- Datum: outer face of a plastic wall, through which a hand-turned shaft sticks out. Distances run outward.
- This piece stops the shaft from being pulled back through the wall, and may turn with it.
- Wall: an 8.2 mm wide hole, 8.45 mm high, in a round boss 14 mm across.
- Shaft end, acetal with a 4.4 mm bore: groove 7.4 mm in diameter from 0.2 to 1.95 mm; then a square-backed barb of 8 mm, tapering to 7.2 mm at the tip, 3.2 mm out.
- Pull: up to about 100 N, the worm's thrust if the drive runs dry and needs 0.2 N·m.
- Fitted once by a straight push and never removed.
- Outdoors, in road spray. 150,000 a year.

A snap ring moulded in acetal needs no second fastener, and acetal is springy enough to pass the barb.

The bore is 7.44 mm, so it runs free in the groove but must pass an 8 mm barb. That is 0.56 / 7.44 = 7.5 %, shared between the stretched ring and the squeezed hollow shaft. It is tight, and calls for a small press. A lead-in on the bearing face starts it over the barb.

Only the first 1.5 mm grips. Beyond it, a 9.2 mm recess surrounds the shaft's tip and keeps the gripping lip short. The barb's ledge has π / 4 × (8² − 7.44²) = 6.8 mm², so 100 N gives 15 MPa.

The outside is 15.6 mm, enough to cover the whole boss. The mould parts on the flat bearing face, and pins from both halves meet in the bore.

The model, in CadQuery:

```python
"""Shaft collar. z = 0 is its bearing face, which sits 0.2 mm out from the wall's outer face; outward is -z."""

import cadquery as cq

JOURNAL_D = 8
COLLAR_D, COLLAR_T, COLLAR_LAND, BARB = 15.6, 3, 1.5, 0.3

bore, recess = JOURNAL_D / 2 - BARB + 0.02, JOURNAL_D / 2 + 0.6

collar = (
    cq.Workplane("XZ")
    .polyline([
        (bore + 0.3, 0),
        (COLLAR_D / 2, 0),
        (COLLAR_D / 2 - 0.05, -COLLAR_T),
        (recess, -COLLAR_T),
        (recess - 0.05, -COLLAR_LAND),
        (bore, -COLLAR_LAND),
        (bore, -0.5),
    ])
    .close()
    .revolve(360, (0, 0, 0), (0, 1, 0))
)
# inner corner of the recess, then the outer rim
collar = collar.edges(cq.selectors.RadiusNthSelector(2)).fillet(0.3)
collar = collar.faces("<Z").edges(cq.selectors.RadiusNthSelector(-1)).fillet(0.5)

# pip in the recess
pip = (
    cq.Workplane("XY", origin=(0, -recess, -COLLAR_T))
    .box(1.4, 1, COLLAR_T - 1, centered=(True, True, False))
)

result = collar.union(pip)
```
